In the counterbalance cylinder of a robot arm, oil at up to 172 bar acts on the rod's side only and pulls the rod in with 31 kN, while the space behind the piston is vented to air. The steel barrel is honed to Ø60. The Ø36 rod ends in a shoulder and an M24 × 2 thread, which runs from 4 to 36 mm beyond that shoulder, and at the inner end of the 228 mm stroke there are 63 mm between the shoulder and the cylinder's end stop. A bought U-cup needs a housing of Ø50 × Ø60 × 8 mm. The arm cycles 500 times an hour, and if it hits its forward stop the rod pulls the piston against the cylinder's head with 115 kN; 800 pistons are made a year.

The piston seals, guides and takes the rod's pull. I turn it from continuously cast ductile iron, which slides on a steel bore without seizing and is dense enough for 172 bar.

It is 60 mm long, as long as the bore is wide, so it guides the rod well and still clears the end stop by 3 mm. At Ø59.92 the gap is 0.04 mm all round, too narrow for the seal to be squeezed into. The seal's groove lies in the middle, with 26 mm of guiding land on each side.

The rod's thread engages over 32 mm. Counting half the thread's cylinder as metal, 115,000 / (π × 22 × 32 / 2) gives 104 MPa in shear at a hard stop. The hole is blind, with 14 mm of iron left behind it, so oil that creeps along the thread cannot reach the vented side and no second seal is needed there.

CAD program (CadQuery, mm):

```python
"""Piston."""

import cadquery as cq

BARREL_BORE = 60
ROD_THREAD = (24, 2)
PISTON_LENGTH = 60
PISTON_SEAL = (50, BARREL_BORE, 8)
PISTON_THREAD = 37


def piston_profile():
    """Its thread is blind, so that no oil gets past the ring."""
    a, b, middle, core = ROD_THREAD[0] / 2, BARREL_BORE / 2 - 0.04, -PISTON_LENGTH / 2, (ROD_THREAD[0] - ROD_THREAD[1]) / 2
    floor, half = PISTON_SEAL[0] / 2, PISTON_SEAL[2] / 2
    return [(0, -PISTON_LENGTH), (b - 1, -PISTON_LENGTH), (b, 1 - PISTON_LENGTH), (b, middle - half), (floor, middle - half), (floor, middle + half), (b, middle + half), (b, -1), (b - 1, 0), (a, 0),
            (a, -PISTON_THREAD), (core, -PISTON_THREAD), (core, -PISTON_THREAD - 9), (0, -PISTON_THREAD - 9)]


profile = piston_profile()

result = cq.Workplane("XZ").polyline(profile).close().revolve(360, (0, 0, 0), (0, 1, 0))
```
